- One gear design serves both the first and the second reduction of a small solar gearbox.
- First position: driven by an 8-tooth motor pinion at 9.52 mm. It drives the second copy at 9.92 mm, and that one drives a 46-tooth gear at 11.12 mm. All are module 0.4, 20 degrees, with centres 0.08 mm short of standard. The motor pinion has a profile shift of +0.3 modules, the 46-tooth gear one of -0.3.
- Heights from the lower thrust face: the drive arrives between 3.0 and 6.2 mm. It must leave over 1.0 to 2.2 mm in the first position and over 0.6 to 2.8 mm in the second. The upper thrust face is at 5.6 mm, and is 4 mm across.
- Each copy turns on a fixed steel pin, 1.5 mm across.
- Speeds: 1,600 and 400 rpm. Torque on the second copy: at most 3.6 mN m.
- Runs dry, 400,000 a year.

The three centre distances leave one answer that suits both places: a wheel of 40 teeth and a pinion of 10, giving ratios of 5 and 4. One cavity shape then makes both gears, and they can't be mixed up.

The wheel is only 1.2 mm thick, since its load is light. The pinion is 3.6 mm long so that it covers the mating gear at either position. In the second, 3.6 mN m on a 2 mm radius is 1.8 N, or 7 MPa at the root over 2.2 mm.

I use acetal for low friction without grease, with a bore of 1.65 mm on the pin. Both rings of teeth are formed in the same tool half, so they run true to each other. A hub 0.4 mm high runs against the upper thrust face. The gate sits on the wheel's flat face, 3 mm from the axis, so its stub keeps off the thrust face.

The model, in build123d:

```python
"""Yellow gear. z = 0 is the wheel's face on the pinion's side, 3.8 mm above the lower thrust face when the gear has 0.2 mm of float at each end."""

import math
from build123d import *

DRAFT = 0.75  # degrees
PIN_PLAY = 0.15
LEAD_IN = 0.3
MODULE, PRESSURE_ANGLE, SHIFT = 0.4, 20, 0.3
WHEEL_BACKLASH, PINION_BACKLASH = 0.09, 0.03
ADDENDUM, DEDENDUM, ROOT_ROUND = 1, 1.35, 0.3  # in modules
PINION_TEETH = 10
YELLOW_TEETH = 40
SHAFT_D = 1.5
YELLOW_FACE, YELLOW_PINION_L, YELLOW_HUB_D, YELLOW_HUB_L = 1.2, 3.6, 3.6, 0.4


def beside(centre, distance, angle):
    return centre[0] + distance * math.cos(math.radians(angle)), centre[1] + distance * math.sin(math.radians(angle))


def spot(axis, u, v, at):
    return Vector({"x": (at, u, v), "y": (u, at, v), "z": (u, v, at)}[axis])


def far_edges(solid, axis, end):
    return [e for e in solid.edges() if all(abs(tuple(e @ t)["xyz".index(axis)] - end) < 1e-4 for t in (0, 0.5, 1))]


def rod(axis, centre, d, start, end, draft=DRAFT, lead_in=0):
    """A round pin, boss or hole along an axis, which narrows toward its end."""
    plane, length = Plane(spot(axis, *centre, start), z_dir=spot(axis, 0, 0, end - start)), abs(end - start)
    solid = Solid.make_cone(d / 2, d / 2 - length * math.tan(math.radians(draft)), length, plane) if draft else Solid.make_cylinder(d / 2, length, plane)
    return solid.chamfer(lead_in, None, far_edges(solid, axis, end)) if lead_in else solid


def bore(axis, centre, d, start, end, lead_in=LEAD_IN, draft=0):
    """A plain seat for a pin or shaft, with a lead-in at its mouth."""
    return rod(axis, centre, d, start, end, draft).fuse(rod(axis, centre, d + 2 * lead_in, start, start + math.copysign(lead_in + 0.1, end - start), 45))


def cut(*tools):
    add(list(tools), mode=Mode.SUBTRACT)


def teeth_sketch(teeth, shift):
    """Involute teeth with round roots, the first along +x."""
    pitch, angle = MODULE * teeth / 2, math.radians(PRESSURE_ANGLE)
    base, tip, root = pitch * math.cos(angle), pitch + MODULE * (ADDENDUM + shift), pitch - MODULE * (DEDENDUM - shift)
    thickness = MODULE * (math.pi / 2 + 2 * shift * math.tan(angle)) - (WHEEL_BACKLASH if shift < 0 else PINION_BACKLASH)

    def flank(r, side, k):
        slope = math.acos(min(base / r, 1))
        half = thickness / 2 / pitch + math.tan(angle) - angle - math.tan(slope) + slope
        return Vector(*beside((0, 0), r, 360 * k / teeth + side * math.degrees(half)))

    foot = root + MODULE * ROOT_ROUND
    low, edges = max(base, foot), []
    for k in range(teeth):
        for side in (-1, 1):
            edges.append(Edge.make_three_point_arc(*(flank(r, side, k) for r in (low, (low + tip) / 2, tip))))
            edges += [Edge.make_line(flank(foot, side, k), flank(low, side, k))] if foot < base else []
        edges += [Edge.make_line(flank(tip, -1, k), flank(tip, 1, k)), Edge.make_three_point_arc(flank(foot, 1, k), beside((0, 0), root, 360 * (k + 0.5) / teeth), flank(foot, -1, k + 1))]
    return Face(Wire(edges))


with BuildPart() as gear:
    extrude(teeth_sketch(YELLOW_TEETH, -SHIFT), YELLOW_FACE, dir=(0, 0, 1))
    extrude(teeth_sketch(PINION_TEETH, SHIFT), YELLOW_PINION_L, dir=(0, 0, -1))
    add(rod("z", (0, 0), YELLOW_HUB_D, YELLOW_FACE, YELLOW_FACE + YELLOW_HUB_L))
    cut(bore("z", (0, 0), SHAFT_D + PIN_PLAY, -YELLOW_PINION_L, YELLOW_FACE + YELLOW_HUB_L))

result = gear.part
```
